Job: keep pool water off a charging socket while the robot works, open with a finger nail, and never get lost.

Take the socket's seat as datum, with its axis as centre. The socket's flange is 10 mm across and 2 mm high. The seat is the top of a boss that stands 1.0 mm above the lid round it. Over it lies a panel with a 13 mm round window on the same axis. On the axis the panel's underside is 4.1 mm and its top 6.1 mm above the datum; both fall 0.06 mm per mm toward the tail. The panel also has a 2.0 mm hole, 5.6 mm toward the tail and 7.3 mm to the side. On top, the panel ends 8.5 mm from the axis toward the tail, where a 1.2 mm bevel begins, and a lamp begins 10.5 mm away on the other side.

The piece is opened at every charge and sits in sun and chlorinated water. Yearly number: 50,000.

It must seal by stretch, snap through a hole and bend aside hundreds of times, so it is pressed from silicone in one piece.

A hollow cap goes down through the window. Its 9.2 mm bore stretches over the 10 mm flange and seals there. Outside, the cap is 12.6 mm across, free in the 13 mm window, with a 14 mm bead that catches under the panel.

On top lies a 15 × 18 mm tab, 1.2 mm thick, that follows the panel's slope and stays inside its edge. At the lamp's side it rises into a 3 mm lip with an arch under it for the nail.

The tether is a 1.8 mm stud through the small hole. Its barb is 2.8 mm across, so it stays in. It has 4.8 mm of length under the tab while the panel is only 2 mm thick, so it slides up 2.8 mm as the cap is lifted, and the soft tab bends for the rest of the way out and aside.

The part in CadQuery (millimetres):

```python
"""Charging plug. The brief's datum, the middle of the socket's seat, lies at x = 62, y = 0, z = 151.5; +x points to the tail and +z up."""

import cadquery as cq

DRAFT = 1.0
DECK_Z, DECK_FALL = 161.5, 0.06
SOCKET_X, SOCKET_Z, SOCKET_FLANGE, SOCKET_WINDOW = 62, 151.5, 10, 13  # the window passes a DC plug with a 12 mm body
PLUG_SQUEEZE, PLUG_BEAD, TETHER_AT, TETHER_D = 0.4, 0.5, (67.6, 7.3), 1.8
STUD_BARB = 0.5


def turned(points, x, y):
    """A body of revolution about the vertical through (x, y), with the points (r, z)."""
    return cq.Workplane("XZ", origin=(x, y, 0)).polyline(points).close().revolve(360, (0, 0, 0), (0, 1, 0))


def stud(d, grip, z, way, at):
    """A soft stud: it stands on z, and its barb, which begins at the distance grip from z, catches behind the wall that it is pulled through."""
    r = d / 2
    points = [(0, -0.5), (r, -0.5), (r, grip), (r + STUD_BARB, grip), (r - 0.5, grip + 1.4), (0, grip + 1.4)]
    return turned([(r, z + way * h) for r, h in points], *at)


def height(x):
    """The deck's height at x."""
    return DECK_Z - DECK_FALL * x


front = SOCKET_X - 6.5

# The plate follows the slope of the deck
layer = (
    cq.Workplane("XZ")
    .polyline([(40, height(40) - 0.2), (90, height(90) - 0.2), (90, height(90) + 1), (40, height(40) + 1)])
    .close()
    .extrude(20, both=True)
)
plug = (
    cq.Workplane("XY", origin=(SOCKET_X + 1, 0, 155))
    .placeSketch(cq.Sketch().rect(15, 18).vertices().fillet(1))
    .extrude(7, taper=DRAFT)
    .intersect(layer)
)

# Arched lip for a finger nail
z = height(front)
arch = (
    cq.Workplane("YZ", origin=(front - 1.5, 0, 0))
    .polyline([(-9, z), (-5.8, z), (-4.5, z + 1.6), (4.5, z + 1.6), (5.8, z), (9, z), (6, z + 3), (-6, z + 3)])
    .close()
    .extrude(1.5)
)
back = (
    cq.Workplane("YZ", origin=(front, 0, 0))
    .polyline([(-9, z), (9, z), (6, z + 3), (-6, z + 3)])
    .close()
    .extrude(1.5)
)
plug = plug.union(arch).union(back)

# A cap that is stretched over the socket's flange; its bead catches under the panel
r, bore = SOCKET_WINDOW / 2 - 0.2, SOCKET_FLANGE / 2 - PLUG_SQUEEZE
top, bead = height(SOCKET_X) + 0.4, height(SOCKET_X + 7) - 2.3
cap = turned(
    [
        (0, top),
        (r, top),
        (r, bead + 0.4),
        (r + 0.2 + PLUG_BEAD, bead - 0.1),
        (r + 0.2 + PLUG_BEAD, bead - 0.5),
        (r - 0.2, bead - 1.6),
        (r - 0.3, SOCKET_Z + 0.2),
        (bore + 0.5, SOCKET_Z + 0.2),
        (bore, SOCKET_Z + 0.7),
        (bore - 0.1, top - 1.6),
        (0, top - 1.6),
    ],
    SOCKET_X,
    0,
)
plug = plug.union(cap)

# The tether slides in the panel as the cap is lifted and swung aside
plug = plug.union(stud(TETHER_D, 5, height(TETHER_AT[0]), -1, TETHER_AT))

result = plug
```
